- Design the lower arm of a car scissor jack. Two are used, facing each other, one turned half round about the vertical. They must always turn by equal angles, from 5 to 64 degrees.
- Datum: the base rivet, 10 mm, at x = 0. The partner's rivet is 30 mm away.
- At x = 168 mm a trunnion passes through: 25 mm diameter on one side, 19 mm on the other.
- Base walls: 54.6 mm apart inside.
- At the trunnion, the upper arm is 33.4 mm wide and lies inside this arm.
- Folded, a 42 mm wide saddle sinks in between the rivet ends, and needs 4 mm to the wall on each side: 3 mm for a tooth plate and 1 mm of play.
- The tooth plates, one to each wall, are separate pieces with the same teeth as the wall. They are spot-welded to its inside round the rivet hole, and make the teeth 5 mm thick in all.
- Compression: 9.6 kN between the pivots, plus side load when the jack leans.
- Stowed for years in a damp wheel well.
- 600,000 a year, at low cost.

A channel in 2 mm S355 takes compression with little weight and comes complete from a progressive die. It is 54 mm wide at the rivet, for the saddle, and tapers to 38 mm at the trunnion, where the upper arm fits inside with 0.3 mm a side.

Equal turning comes from stub teeth cut into both walls, module 5 on a 15 mm pitch radius. The walls are half a pitch apart, so the same pressing meshes with itself when turned round.

In the middle the walls reach 18 mm to either side of the pivot line, and end in a lip turned outward against folding. Past the lip the wall is 24 mm deep and nearly centred on the thrust: 9.6 kN / (2 x 24 x 2) = 100 MPa. The lip's roots are rounded to 1.5 mm. I expect about 400 MPa in a thin skin there, above the 355 MPa yield, to be tested.

Three 16.5 mm holes take about 10 g out of the web. The web ends in a bent tongue and a flare. The tooth plates are then welded in, since 2 mm teeth alone are thin for the side load, and electrocoat follows.

CAD program (FreeCAD, mm):

```python
"""Lower arm."""

from math import acos, cos, degrees, hypot, radians, sin, sqrt, tan

import FreeCAD as App
import Part
from FreeCAD import Vector

ARM = 168  # rivet to trunnion
RIVET_X = 15  # half the rivet spacing, and the pitch radius of the teeth
T, BEND_R = 2, 3  # sheet of arms and base, inner bend radius
CORNER_R = 1  # of punched outlines
HOLE_PLAY = 0.3  # of pins in punched holes
TOOTH_PITCH, PRESSURE_ANGLE, BACKLASH = 60, 30, 0.6
TIP_R, ROOT_R, TOOTH_R = 18, 11.2, 1.5
FIRST_GAP, GAPS = 90, 3  # degrees from the arm's length; the other wall has its gaps between these, and takes over where this one lets go
STAGGER = {-1: 0, 1: TOOTH_PITCH / 2}
GUSSET_ANGLE, GUSSET_X = 55, 28  # from the sector's rim down to the wall's edge
WEB_DEPTH = 18  # pivot line to the outside of the web
WALL_FOOT = BEND_R + T - WEB_DEPTH  # where the flat of a wall begins
EAR_R, EAR_BLEND = 16.5, 8
LOWER_ROOT, LOWER_EAR = 27, 19  # half widths
LOWER_EDGE, LOWER_WEB = 11, (22, 141)
LIP, LIP_TOP, LIP_LEG, LIP_ROOT_R = (32, 148), 18, 2.2, 1.5
KINKS = (LOWER_WEB[0] - 3, LIP[1] + 3)  # the walls taper between these
TAPER = (LOWER_ROOT - LOWER_EAR) / (KINKS[1] - KINKS[0])
WEB_HOLE_D, WEB_HOLE_X, WEB_HOLE_PITCH = 16.5, 99, 33
TONGUE_X, TONGUE_ANGLE, TONGUE_LEG, TONGUE_HALF = 11, 25, 21, 18
FLARE_X, FLARE_ANGLE, FLARE_LEG, FLARE_HALF = 143, 35, 4, 13
FLARE_SCOOP, FLARE_SCOOP_R = 2, 35
RIVET_D = 10
PIN_D = 19
BARREL_D = 25
EAR_PIN = {-1: BARREL_D, 1: PIN_D}  # in the walls of a lower arm; the upper arm lies the other way up

ORIGIN, X, Y, Z = Vector(0, 0, 0), Vector(1, 0, 0), Vector(0, 1, 0), Vector(0, 0, 1)


def polar(r, angle, center=ORIGIN):
    """Point in the XZ plane."""
    return center + Vector(r * cos(radians(angle)), 0, r * sin(radians(angle)))


def arc(a, b, c):
    return Part.Arc(a, b, c).toShape()


def fillet_along(shape, direction, radius, keep):
    """Fillet the straight edges along a direction whose centers pass keep."""
    edges = [
        e
        for e in shape.Edges
        if isinstance(e.Curve, Part.Line)
        and abs(e.Curve.Direction.dot(direction)) > 1 - 1e-6
        and keep(e.CenterOfMass)
    ]
    return shape.makeFillet(radius, edges)


def lower_half_width(x):
    return LOWER_ROOT - TAPER * (min(max(x, KINKS[0]), KINKS[1]) - KINKS[0])


def flange(angle, leg=0, t=T, r=BEND_R):
    """Section of a flange that leaves a sheet (z from 0 to t) along +x and bends toward +z."""
    outer, inner = (
        [polar(radius, a - 90, Vector(0, 0, r + t)) for a in (0, angle / 2, angle)] for radius in (r + t, r)
    )
    end = [outer[2], inner[2]]
    if leg:
        end[1:1] = [polar(leg, angle, outer[2]), polar(leg, angle, inner[2])]
    return Part.Face(
        Part.Wire([arc(*outer), *Part.makePolygon(end).Edges, arc(*inner[::-1]), Part.makeLine(inner[0], outer[0])])
    )


def tooth_gap():
    """One gap about +x: involute flanks and a round root."""
    base_r = RIVET_X * cos(radians(PRESSURE_ANGLE))
    involute = lambda r: degrees(tan(acos(base_r / r)) - acos(base_r / r))
    half = lambda r: TOOTH_PITCH / 4 + degrees(BACKLASH / 4 / RIVET_X) + involute(r) - involute(RIVET_X)
    radii = (base_r, (base_r + TIP_R) / 2, TIP_R)
    flank = [polar(r, half(r)) for r in radii]
    other = [polar(r, -half(r)) for r in radii]
    outside = Part.makePolygon(
        [
            flank[2],
            polar(2 * TIP_R, half(TIP_R)),
            Vector(2 * TIP_R, 0, 0),
            polar(2 * TIP_R, -half(TIP_R)),
            other[2],
        ]
    )
    root = arc(other[0], Vector(ROOT_R, 0, 0), flank[0])
    outline = Part.Wire([arc(*flank), *outside.Edges, arc(*other[::-1]), root])
    return Part.Face(outline).extrude(Y * (2 * LOWER_ROOT))


def wall_profile(side, edge, pin_d):
    """An arm's wall from the side, its rivet at the origin: toothed sector, gusset, shank and ear."""
    gap, gaps = tooth_gap(), GAPS - (side > 0)
    heel = Vector(-sqrt(TIP_R**2 - WALL_FOOT**2), 0, WALL_FOOT)
    rim = polar(TIP_R, GUSSET_ANGLE)
    ear_foot, ear_top = (Vector(ARM - sqrt(EAR_R**2 - z**2), 0, z) for z in (WALL_FOOT, edge))
    outline = Part.Wire(
        [
            Part.makeLine(heel, ear_foot),
            arc(ear_foot, Vector(ARM + EAR_R, 0, 0), ear_top),
            *Part.makePolygon([ear_top, Vector(GUSSET_X, 0, edge), rim]).Edges,
            arc(rim, polar(TIP_R, 140), heel),
        ]
    )
    wall = Part.Face(outline).extrude(Y * (2 * LOWER_ROOT))
    for i in range(gaps):
        angle = FIRST_GAP + STAGGER[side] + i * TOOTH_PITCH
        wall = wall.cut(gap.rotated(ORIGIN, -Y, angle))
    wall = wall.removeSplitter()
    wall = fillet_along(wall, Y, TOOTH_R, lambda c: c.x < ARM - EAR_R and hypot(c.x, c.z) > RIVET_X)
    wall = fillet_along(wall, Y, EAR_BLEND, lambda c: ARM - EAR_R < c.x < ARM - 1)
    rivet = Part.makeCylinder((RIVET_D + HOLE_PLAY) / 2, 2 * LOWER_ROOT, ORIGIN, Y)
    pin = Part.makeCylinder((pin_d + HOLE_PLAY) / 2, 2 * LOWER_ROOT, Vector(ARM, 0, 0), Y)
    return wall.cut(rivet).cut(pin)


def lower_profile(side):
    """A lower arm's wall from the side, up to the bend of its lip."""
    rise = Part.makeBox(LIP[1] - LIP[0], 2 * LOWER_ROOT, LIP_TOP - BEND_R - T, Vector(LIP[0], 0, 0))
    return fillet_along(
        wall_profile(side, LOWER_EDGE, EAR_PIN[side]).fuse(rise).removeSplitter(),
        Y,
        LIP_ROOT_R,
        lambda c: min(abs(c.x - x) for x in LIP) < 0.01 and abs(c.z - LOWER_EDGE) < 0.01,
    )


def lower_wall(side):
    """One wall of a lower arm at +y, with the bend at its foot and its lip."""
    (x0, x1), corner, along = LOWER_WEB, BEND_R + T, Vector(1, -TAPER, 0)
    plan = [
        Vector(x, lower_half_width(x), -2 * WEB_DEPTH) for x in (-2 * TIP_R, *KINKS, ARM + 2 * EAR_R)
    ]
    outline = [p - Y * T for p in plan] + plan[::-1]
    sheet = Part.Face(Part.makePolygon(outline + outline[:1])).extrude(Z * (4 * WEB_DEPTH))
    foot = (
        flange(90)
        .rotated(ORIGIN, Z, 90)
        .translated(Vector(x0, lower_half_width(x0) - corner, -WEB_DEPTH))
        .extrude(along * (x1 - x0))
    )
    lip = (
        flange(90, LIP_LEG)
        .rotated(ORIGIN, Vector(1, 1, 1), -120)  # x to z, z to y
        .translated(Vector(LIP[0], lower_half_width(LIP[0]) - T, LIP_TOP - corner))
        .extrude(along * (LIP[1] - LIP[0]))
    )
    wall = sheet.common(lower_profile(side)).fuse(foot).fuse(lip).removeSplitter()
    return fillet_along(wall, Z, CORNER_R, lambda c: c.y > lower_half_width(c.x) + BEND_R)


def lower_web():
    """The flat of a lower arm's web, from the tongue's bend to the flare's."""
    half = [(TONGUE_X, TONGUE_HALF), *[(x, lower_half_width(x) - BEND_R - T) for x in LOWER_WEB], (FLARE_X, FLARE_HALF)]
    outline = [Vector(x, -y, -WEB_DEPTH) for x, y in half] + [Vector(x, y, -WEB_DEPTH) for x, y in half[::-1]]
    web = Part.Face(Part.makePolygon(outline + outline[:1])).extrude(Z * T)
    for i in (-1, 0, 1):
        center = Vector(WEB_HOLE_X + i * WEB_HOLE_PITCH, 0, -WEB_DEPTH)
        web = web.cut(Part.makeCylinder(WEB_HOLE_D / 2, T, center))
    return web


def web_end(leg, half, scoop=0):
    """The flat of a tongue or flare, along +x from its bend."""
    end = Part.makeBox(leg, 2 * half, T, Vector(0, -half, 0))
    end = fillet_along(end, Z, CORNER_R, lambda c: c.x > leg - 0.01)
    if scoop:
        end = end.cut(Part.makeCylinder(FLARE_SCOOP_R, T, Vector(leg - scoop + FLARE_SCOOP_R, 0, 0)))
    return end


def bent_end(angle, leg, half, scoop=0):
    """A tongue or flare that leaves a sheet (z from 0 to T) along +x and bends up."""
    root = polar(BEND_R + T, angle - 90, Vector(0, 0, BEND_R + T))
    flat = web_end(leg, half, scoop).rotated(ORIGIN, Y, -angle).translated(root)
    bend = flange(angle).translated(Y * -half).extrude(Y * (2 * half))
    return bend.fuse(flat).removeSplitter()


tongue = bent_end(TONGUE_ANGLE, TONGUE_LEG, TONGUE_HALF)
flare = bent_end(FLARE_ANGLE, FLARE_LEG, FLARE_HALF, FLARE_SCOOP)
result = (
    lower_web()
    .fuse(lower_wall(1))
    .fuse(lower_wall(-1).mirror(ORIGIN, Y))
    .fuse(tongue.rotated(ORIGIN, Z, 180).translated(Vector(TONGUE_X, 0, -WEB_DEPTH)))
    .fuse(flare.rotated(ORIGIN, X, 180).translated(Vector(FLARE_X, 0, T - WEB_DEPTH)))
    .removeSplitter()
)
Part.show(result)
```
